A leather apron between the jaws of a spot welding gun keeps spatter off the hoses, and each of its two edges must be held flat against a plastic shield. The apron is 2 mm thick and 280 mm wide, and the shield above it 4 mm thick. Three M5 × 16 screws pass through the stack from below, in a row 110 mm apart, into nuts 4.7 mm high on 1 mm washers. From that row the apron starts to bend down 25 mm to one side, and the electrode arm's flat face stands 22 mm to the other. The jaws swing at every weld, beside pulses of more than 10 kA. The yearly need is 800, two for each gun.

Three screw heads alone would tear the leather, so a strip spreads their grip along the edge. It is laser-cut from 5052 aluminium and tumbled, which takes the burr off edges that rub on leather. Aluminium isn't magnetic, so the weld current's field doesn't gather steel spatter on it.

The strip is 20 mm wide, 10 mm either side of the screws. That leaves 15 mm to the apron's bend and 12 mm to the electrode arm. At 272 mm long it ends 4 mm inside each edge of the leather, and its corners are rounded to 4 mm.

With 3 mm of thickness the whole stack is 14.7 mm high, so a 16 mm screw just fills its nut. The three holes are 5.5 mm.

The model, in build123d:

```python
"""Apron strip. x counts from the jaw's pivot toward the electrode arm, so the row of screws is at x = 115; their heads bear on the face z = 0."""

import math
from collections import namedtuple
from build123d import *

LEAD_IN = 0.5
PORT = 14
FINE = {PORT: 1.5, 25: 1.5}
PITCH = {3: 0.5, 4: 0.7, 5: 0.8, 6: 1, 8: 1.25, 10: 1.5, 12: 1.75, 16: 2, 20: 2.5, 24: 3, **FINE}
CLEAR = {3: 3.4, 4: 4.5, 5: 5.5, 6: 6.6, 8: 9, 10: 11, 12: 13.5, 16: 17.5, 20: 22, 24: 26}
SHIELD_W = 280
STRIP_X = 115
STRIP_W = 20
STRIP_T = 3
X, Y, Z = Vector(1, 0, 0), Vector(0, 1, 0), Vector(0, 0, 1)
Cut = namedtuple("Cut", "kind spots way d depth inner", defaults=(0, 0))


def plane(spot, way, across=None):
    return Plane(origin=spot, x_dir=across or (Y if abs(way.X) > 0.99 else X - way * way.X), z_dir=way)


def shifted(spots, by):
    return [Vector(s) + by for s in spots]


def outline(points):
    """A closed sketch through points (u, v) or (u, v, corner radius)."""
    if sum(a[0] * b[1] - a[1] * b[0] for a, b in zip(points, [*points[1:], points[0]])) < 0:
        points = points[::-1]
    with BuildSketch() as sketch:
        Polygon(*[p[:2] for p in points], align=None)
        for p in points:
            if len(p) > 2:
                fillet(sketch.vertices().sort_by_distance((p[0], p[1], 0))[0], p[2])
    return sketch.sketch


def oblong(u0, v0, u1, v1, radius=0):
    return outline([(u, v, radius) if radius else (u, v) for u, v in ((u0, v0), (u1, v0), (u1, v1), (u0, v1))])


def slab(sketch, low, high, on=Plane.XY, mode=Mode.ADD, taper=0):
    return extrude(on.offset(low) * sketch, abs(high - low), dir=on.z_dir * math.copysign(1, high - low), taper=taper, mode=mode)


def machine(cuts):
    """Takes the features out of the piece that is being built: faces and counterbores, then seats, then holes."""
    for kinds in (("pad", "sink"), ("seat",), ("drill", "blind", "cone", "ream"), ("tap",)):
        tools = []
        for cut in cuts:
            if cut.kind in kinds and cut.depth and cut.spots:
                r, depth = cut.d / 2, cut.depth
                edge = {"seat": LEAD_IN, "cone": r}.get(cut.kind)
                wall = [(r + edge, 0), (r, edge), (r, depth)] if edge else [(r, 0), (r, depth)]
                if cut.kind == "tap":
                    wall += [(r - PITCH[cut.d] / 2, depth + more) for more in (0, 3 * PITCH[cut.d])]
                tool = Solid.revolve(Face(Wire.make_polygon([(u, 0, v) for u, v in [(0, 0), *wall, (0, wall[-1][1] + 0.6 * r * (cut.kind == "blind"))]])), 360, Axis.Z)
                tools += [plane(spot, cut.way if cut.kind == "pad" else -cut.way) * tool for spot in cut.spots]
        if tools:
            add(tools, mode=Mode.SUBTRACT)


STRIP_SPOTS = [Vector(STRIP_X, y, 0) for y in (-110, 0, 110)]
STRIP_CUTS = [Cut("drill", shifted(STRIP_SPOTS, Z * STRIP_T), Z, CLEAR[5], STRIP_T)]
sketch = oblong(STRIP_X - STRIP_W / 2, 4 - SHIELD_W / 2, STRIP_X + STRIP_W / 2, SHIELD_W / 2 - 4, 4)
thickness = STRIP_T
cuts = STRIP_CUTS

with BuildPart() as piece:
    slab(sketch, 0, thickness)
    machine(cuts)

result = piece.part
```
